- Closes a belt room in the side of a welding robot's forearm against dust, splashes and spatter.
- Two per robot, on mirrored rims left and right: 8,000 a year.
- Datum: the rim's face, on the wrist's bend axis; back is toward the elbow.
- Rim outline, left: from 54 mm ahead to 288 mm back; 108 mm high at the axis, widening to 156 mm at 200 mm back. The right rim is about 0.5 mm smaller all round.
- M4 threads: 56 mm back, 47 mm up and down; 162 back, 65; 281 back, 44.
- A rubber gasket, 0.85 mm when squeezed, lies on the rim.
- Pulleys and their end screws stand 14.3 mm above the rim.
- The arm works between clamps: nothing beyond 25 mm from the rim, and nothing that catches.
- Taken off for belt changes.

Knocks against clamps and hot spatter rule out a thin plastic lid. With 8,000 a year, die-cast A380 gives a stiff shell with its screw seats cast in.

The pulleys set the depth. The cover is 19 mm high with a 2.5 mm wall. With the gasket, its ceiling lies 17.3 mm above the rim, 3 mm clear of the end screws. In all it stands out less than 20 mm.

The crown has 5° of draft and an 11 mm edge radius, which releases it from the die and lets it slide past a clamp. Six wells sink the M4 heads well below the crown. Each leaves a 4 mm floor to clamp on and runs out through the side, so the die needs no deep, thin pins.

Outline and screws are symmetrical about the forearm's centreline, so the same casting fits both sides. The holes are drilled in a jig, then the cover is painted.

The model, in CadQuery:

```python
"""Belt cover.

X points forward and Z out from the forearm. The wrist's bend axis is at X = 640, Y = 0;
Z = 0 is the cover's underside, which lies on the gasket, 0.85 mm above the rim.
"""

import math
import cadquery as cq

FOREARM_LENGTH = 640
CLEAR = {3: 3.4, 4: 4.5, 5: 5.5, 6: 6.6, 8: 9, 10: 11, 12: 13.5}
BEAM_R = 54
BEAM = [(382, -48, 32), (440, -40, 40), (592, -356, -300), (FOREARM_LENGTH, 0, BEAM_R + 2), (592, 356, -300), (440, 40, 40), (382, 48, 32)]
COVER_H = 19
COVER_WALL = 2.5
COVER_SCREWS = [(x, side * z) for x, z in ((359, 44), (478, 65), (584, 47)) for side in (1, -1)]


def contour(circles, inset=0, height=0):
    """Arcs and tangents, anticlockwise round circles (u, v, r); a negative r bends the outline inward."""

    def on(circle, angle):
        u, v, r = circle
        return u + (r - inset) * math.cos(angle), v + (r - inset) * math.sin(angle)

    pairs = list(zip(circles, circles[1:] + circles[:1]))
    normals = [math.atan2(b[1] - a[1], b[0] - a[0]) - math.acos((a[2] - b[2]) / math.dist(a[:2], b[:2])) for a, b in pairs]
    outline = cq.Workplane("XY", origin=(0, 0, height)).moveTo(*on(circles[0], normals[-1]))
    for k, (a, b) in enumerate(pairs):
        start, end = normals[k - 1], normals[k]
        turn = (end - start) % math.tau - math.tau * (a[2] < 0)
        outline = outline.threePointArc(on(a, start + turn / 2), on(a, end)).lineTo(*on(b, end))
    return outline.wire().val()


def slab(circles, low, high, draft, inset=0):
    """A contour drawn from low to high, with draft from its low end."""
    slope = math.tan(math.radians(draft))
    wires = [contour(circles, inset + slope * (h - low), h) for h in (low, high)]
    return cq.Workplane(obj=cq.Solid.makeLoft(wires, True))


def cover_shape():
    """The belt cover's outside, and the room under it."""
    crown = slab(BEAM, 0, COVER_H, 5, inset=2.2).faces(">Z").edges().fillet(11)
    room = slab(BEAM, -1, COVER_H - COVER_WALL, 5, inset=2.2 + COVER_WALL).faces(">Z").edges().fillet(11 - COVER_WALL)
    for x, z in COVER_SCREWS:
        u, v = x - 14 * (x < 400), z + math.copysign(14, z) * (x > 400)
        crown = crown.cut(slab([(x, z, 5), (u, v, 6.5)], 4, 30, -3))
        room = room.cut(slab([(x, z, 7.5), (u, v, 9)], -2, 30, -3))
    return crown, room


outside, room = cover_shape()
cover_screws = cq.Workplane("XY").pushPoints(COVER_SCREWS).circle(CLEAR[4] / 2).extrude(5)
cover = outside.cut(room).cut(cover_screws)

result = cover
```
